A lifting deck reports its lowest and highest positions through two proximity switches that watch the end of a guide post. This part holds both switches.

Requirements, from the post's axis and the underside of the horizontal chassis plate above:
- Post diameter 79.5 mm, with a 3 mm chamfer at the lower end. Its lower end is 160 mm below the plate with the deck down, and 10 mm below with it up.
- Switches: M12x1, 55 mm of thread, pointing square at the post, faces 42 mm from its axis, centres 12 and 152 mm below the plate. Each has one locknut, 17 mm across flats.
- Two screws with 24 mm washers sit under the plate, 55 mm from the axis towards the switches and 55 mm to either side. Keep clear of them.
- The plate has a 115 mm hole round the post's axis.
- No working load; vibration, and the pull of a spanner.
- Twenty a year.

Both switches must keep their distance from the post, so one piece carries them and hangs from the chassis plate by welds at the two ends of its top edge.

It is a flat strip of S355, 50 mm wide, 174 mm long and 12 mm thick, laser-cut. The washers leave 86 mm between them, so the strip passes with 18 mm on each side.

The switches screw straight into the strip. Twelve millimetres of M12x1 is twelve turns, enough to hold the set gap while a single locknut is tightened from the back. A thin bracket would need a nut on both faces, and the front one would have to fit close beside the post.

The holes are at 12 and 152 mm from the top edge. The strip runs 22 mm past the lower one, which leaves 16 mm of steel below its thread.

The strip stands 52 to 64 mm from the post's axis, so the front of its top edge lies under the plate's hole, which reaches 57.5 mm, and can't be welded. At the back, the corners of the upper locknut turn within 2.2 mm of the plate, and a fillet there would foul them. Weld both 12 mm ends with a 4 mm fillet, carry it round onto the outer 10 mm of the back at each side, and leave the middle 30 mm bare.

The part in CadQuery (millimetres):

```python
"""Switch plate.

y is the height above the floor, with the chassis plate's underside at 530; x = 0 is in line with the post's axis.
z = 0 is the back, where the locknuts sit, and z points to the post.
"""

import cadquery as cq

STROKE = 150
POCKET_TOP = 570
POCKET_T = 40
POST_LOW = 370
SWITCH_PLATE_T = 12
SWITCH_Z = (POST_LOW + 8, POST_LOW + STROKE - 2)  # above its 3 mm chamfer, the post uncovers the lower centre 5 after the deck starts to rise, the upper one 5 before the top


result = (
    cq.Workplane("XY")
    .moveTo(0, SWITCH_Z[0] - 22)
    .rect(50, POCKET_TOP - POCKET_T - SWITCH_Z[0] + 22, centered=(True, False))
    .pushPoints([(0, z) for z in SWITCH_Z])
    .circle(12 / 2)
    .extrude(SWITCH_PLATE_T)
)
```
